Each drive wheel of a tow tractor is chain-driven by a gearmotor that must slide to tension the chain. This part joins the gearmotor to the frame; 600 a year.

Datum is the gearmotor's axis at mid travel. Its flange is 60 mm square, with a 50 mm pilot 3 mm high and four M6 threads on a 70 mm circle, at 45°. The frame is an 8 mm steel plate with a window 70 mm along the slide and 62 mm high. Round it are four slots, 6.6 mm wide with 8 mm of travel, at ±22 mm along and ±40 mm up. Screws enter from the plate's outer side, where the chain runs; the gearmotor is on the inner side.

A cross plate stands 37.5 mm from the axis when the motor is closest to the wheel. Chain pull reaches 1,100 N along the slide, 20 mm outside the frame plate's inner face.

The gearmotor's screws sit inside the window and the frame's slots lie outside it, so a flat plate between flange and frame can join the two patterns. I laser-cut it from 6 mm S235, tap it and zinc plate it.

At 66 × 96 mm it overlaps the frame by 17 mm above and below the window. Its half width of 33 mm leaves 4.5 mm to the cross plate at the short end of travel.

The middle hole is 50.3 mm and centres the pilot. Four 6.6 mm holes take the gearmotor's screws, whose heads stay within the window through the whole slide. Four M6 threads at ±22 and ±40 mm receive the clamp screws from the chain side, so no nut has to be held behind.

Friction does the holding: four M6 screws at about 9 kN and 0.15 give 5,400 N, against 1,100 N of chain pull. 6 mm is one full diameter of thread.

CAD program (build123d, mm):

```python
"""Motor carrier. z = 0 bears on the gearhead's flange."""

from math import cos, radians, sin
from build123d import *

CLEAR_HOLE = {3: 3.4, 4: 4.5, 5: 5.5, 6: 6.6, 8: 9, 10: 11}
MOTOR_PILOT = 50
MOTOR_PCD = 70
CARRIER_SIZE, CARRIER_T = (66, 96), 6
CARRIER_SCREWS = [(x, z) for x in (-22, 22) for z in (-40, 40)]  # above and below the chain and its guard, where a key reaches them


def circle_of(diameter, count, start=0, centre=(0, 0)):
    """Points evenly spaced on a pitch circle."""
    turns = [radians(start + 360 * k / count) for k in range(count)]
    return [(centre[0] + diameter / 2 * cos(a), centre[1] + diameter / 2 * sin(a)) for a in turns]


def pierce(points, diameter):
    """Round holes in the open sketch."""
    with Locations(*points):
        Circle(diameter / 2, mode=Mode.SUBTRACT)


MOTOR_SCREWS = circle_of(MOTOR_PCD, 4, 45)

with BuildPart() as carrier:
    with BuildSketch():
        RectangleRounded(*CARRIER_SIZE, 4)
        pierce([(0, 0)], MOTOR_PILOT + 0.3)
        pierce(MOTOR_SCREWS, CLEAR_HOLE[6])
        pierce(CARRIER_SCREWS, 6)
    extrude(amount=CARRIER_T)

result = carrier.part
```
